Six M3 × 10 cap screws hold the boss of a strain wave cup against a steel hub in a prosthetic elbow, and their heads need something to bear on. The boss is 27.2 mm across and 3.6 mm thick, with an 11 mm bore and the screws on a 19 mm circle. The hub's 10.98 mm pilot stands 1.9 mm proud of the boss. Three 4 mm dowels on an 18 mm circle end flush with the boss and must not creep out; they carry the 60 N m, so this part sees only clamping force. It runs in grease, and we need 60 a year.

I want the six heads to press on the whole boss and not dig into its thin edges, so this is a flat ring with the boss's own outside diameter, 27.2 mm. The bore is 11.3 mm, which clears the pilot by 0.16 mm all round. Six 3.4 mm holes take the screws.

There are deliberately no holes for the dowels: the ring covers their ends and keeps them in. At 2 mm thick it takes in the pilot's 1.9 mm, and with the 3.6 mm boss it leaves 4.4 mm of each M3 × 10 screw in the hub. With no bends, threads or close fits, it can be laser cut from 304 sheet and tumbled to remove the burr, which would otherwise hold the ring off the boss.

The model, in FreeCAD:

```python
"""Cup ring."""

import math
import FreeCAD as App
import Part
from FreeCAD import Vector

CLEARANCE = {2: 2.4, 2.5: 2.9, 3: 3.4, 4: 4.5}
CUP_BOSS = 27.2
CUP_BORE = 11
CUP_PCD = 19
CUP_RING_T = 2


def polar(radius, angle):
    return radius * math.cos(math.radians(angle)), radius * math.sin(math.radians(angle))


def circle_of(diameter, count, phase=0):
    return [polar(diameter / 2, phase + 360 * k / count) for k in range(count)]


CUP_SCREWS = circle_of(CUP_PCD, 6)

ring = Part.makeCylinder(CUP_BOSS / 2, CUP_RING_T)
ring = ring.cut(Part.makeCylinder(CUP_BORE / 2 + 0.15, CUP_RING_T))
for x, y in CUP_SCREWS:
    ring = ring.cut(Part.makeCylinder(CLEARANCE[3] / 2, CUP_RING_T, Vector(x, y, 0)))

result = ring
Part.show(result)
```
